Design the holder that ties a finger-curling bellows to the back of a therapy glove. Heights are from the cloth, widths from the bellows' centreline. The bellows' smooth band is 9.7 mm across and 7 mm long, with its axis at height 12; folds 19 mm across start at both ends of the band. Below sits a sewn-on seat. Its cheeks, 6.6 mm long, stand at ±6.3, with ledges out to ±6.9 whose undersides are at height 2.05. From the middle of each cheek a tenon, 2.4 mm long and 2.15 high, reaches out to ±7.5. Under pressure the bent bellows lifts with up to 16 N. Assembly is by hand, without tools, and the maker needs 1,120,000 a year.

At more than a million a year the clip has to go on with one push and no second part. It is an arch of PP, 17 mm wide, 21 high and 7 long, a little narrower and lower than the folds.

A 1.4 mm web across the middle holds the band. Its 9.7 mm hole is cut off 2.5 mm below centre, which leaves a mouth 8.3 mm wide: the soft band squeezes in and does not fall out.

The legs are 1.5 mm thick and hook under the ledges by 0.5 mm. Spreading them over 7.5 mm of free length strains them by 1.5 × 1.5 × 0.5 / 7.5² = 2 %, which PP takes easily.

Mortises in the feet, with 0.1 mm of play at each end of the tenon, stop the clip from sliding along the finger. The walls draft both ways from the middle, where the mould parts, and one side core forms the mortises.

The part in CadQuery (millimetres):

```python
"""Clip. Its web closes round more than half of a band of the bellows.

y is the height from the cloth; z runs along the finger, from the middle of the clip.
"""

import cadquery as cq

SMALL_DRAFT = 0.6
CLIP_L = 7
AXIS_H = 12
BAND_D = 9.7
CLIP_W, CLIP_H, CLIP_R, CLIP_WALL = 17, 21, 4.5, 1.5
LEG_X = CLIP_W / 2 - CLIP_WALL
BARB = 0.6
BARB_H = 2
CLIP_WEB = 1.4
WEB_FOOT = 9.5
SNAP_PLAY = 0.1
TENON_L, TENON_X, MORTISE_H = 2.4, LEG_X + 0.5, 2.4  # tenons lead the thrust of a bellows into the seat


def arch(radius, inset=0, below=0):
    """The outline of the clip."""
    height = CLIP_H - inset + below
    return (
        cq.Sketch()
        .push([(0, height / 2 - below)])
        .rect(CLIP_W - 2 * inset, height)
        .reset()
        .vertices(">Y")
        .fillet(radius - inset)
        .reset()
    )


def barbs(side):
    """Hook at the foot of a leg, with its lead-in."""
    points = [(LEG_X + 0.5, 0.2), (LEG_X + 0.5, BARB_H), (LEG_X - BARB, BARB_H), (LEG_X - BARB, BARB_H - 0.5), (LEG_X, 0.2)]
    return [(side * x, y) for x, y in points + points[:1]]


def mortises(below=0):
    """In the foot of both legs, open toward the fabric, for the tenons of the seat."""
    inner, outer = LEG_X - BARB - 0.4, TENON_X + 1.5 * SNAP_PLAY
    x = (inner + outer) / 2
    return (
        cq.Workplane("XY", origin=(0, -below, 0))
        .pushPoints([(-x, 0), (x, 0)])
        .box(outer - inner, MORTISE_H + below, TENON_L + 2 * SNAP_PLAY, centered=(True, False, True))
    )


def hood(radius):
    """The room in a holder: it takes the bellows and the seat, and leaves the legs free to snap over it."""
    return arch(radius, CLIP_WALL, 1).polygon(barbs(-1), mode="s").polygon(barbs(1), mode="s")


clip = cq.Workplane("XY").placeSketch(arch(CLIP_R)).extrude(CLIP_L / 2, both=True, taper=SMALL_DRAFT)
for side in (-1, 1):
    room = (
        cq.Workplane("XY", origin=(0, 0, side * CLIP_L / 2))
        .placeSketch(hood(CLIP_R))
        .extrude(-side * CLIP_L / 2, taper=SMALL_DRAFT)
    )
    clip = clip.cut(room)

web = cq.Workplane("XY").placeSketch(arch(CLIP_R, CLIP_WALL / 2, -WEB_FOOT)).extrude(CLIP_WEB / 2, both=True)
band = cq.Workplane("XY").center(0, AXIS_H).circle(BAND_D / 2).extrude(CLIP_WEB, both=True)

result = clip.union(web.cut(band)).cut(mortises(1))
```
